Two covers a year close the metal case of a 162 MHz receiver in a satellite and keep stray signals out. The case is 142 x 76 mm with 4 mm corners and 6 mm walls; from its centre, M2.5 threads lie at (±19, ±34.5) and (±57, ±34.5). An 8-way plug, 11.7 x 2.7 mm, sits on the board at (10, 0) with its top 2.7 mm below the cover, and its lead, with a like plug on the far end, is threaded out through the cover; a coaxial plug 3.5 mm across stands up through it at (-48, 20). The launch brings 10 g and nothing rests on the cover.

A flat cover with through holes needs only a cut outline, so it is cut by laser from 2 mm 6061-T6 sheet, tumbled and chromated. The sheet carries no load but its own at launch.

The outline matches the case. Eight 2.9 mm holes take the M2.5 screws, 38 mm apart along the long sides. The short sides have none, so the longest unscrewed stretch of the joint is about 92 mm, round each end. That is about 1/20 of the wavelength at 162 MHz, too short to let much through, provided that metal meets metal at every screw.

Anodising would miss that: its oxide insulates, so the cover might have no sure contact with the case anywhere. The cover therefore has a chromate conversion coating all over, of the kind that conducts, MIL-DTL-5541 class 3. It scratches more easily than anodising, but nothing rests on the cover. The case's 6 mm rim has to conduct too, or the cover's coating is of no use: the case's designer is asked to mask the rim from any anodising and to give it the same coating.

The lead's opening is 15 x 7 mm, so the far plug passes with more than 1.5 mm a side. The coaxial plug has a round hole of 7 mm, 1.75 mm clear all round. It can be pushed on after the cover is screwed down.

The part in CadQuery (millimetres):

```python
"""AIS lid. Chromated, not anodised: it must make electrical contact with the case."""

import cadquery as cq

CLEARANCE = {2: 2.4, 2.5: 2.9, 3: 3.4}
LID = 2
AIS_CASE = (142, 76)
AIS_LID_SCREWS = [(a * x, b * y) for x, y in ((57, 34.5), (19, 34.5)) for a in (-1, 1) for b in (-1, 1)]
AIS_SOCKET, AIS_COAX = (10, 0), (-48, 20)
PLUG_OPENING, COAX_OPENING = (15, 7), 7


def plate(size, radius):
    return cq.Workplane("XY").box(*size, centered=(True, True, False)).edges("|Z").fillet(radius)


def lid(size, radius, screws, socket, coax):
    plug = plate((*PLUG_OPENING, LID), 2).translate((*socket, 0))
    return (
        plate((*size, LID), radius)
        .cut(plug)
        .faces(">Z")
        .workplane(origin=(0, 0, LID))
        .pushPoints(coax)
        .hole(COAX_OPENING)
        .pushPoints(screws)
        .hole(CLEARANCE[2.5])
    )


result = lid(AIS_CASE, 4, AIS_LID_SCREWS, AIS_SOCKET, [AIS_COAX])
```
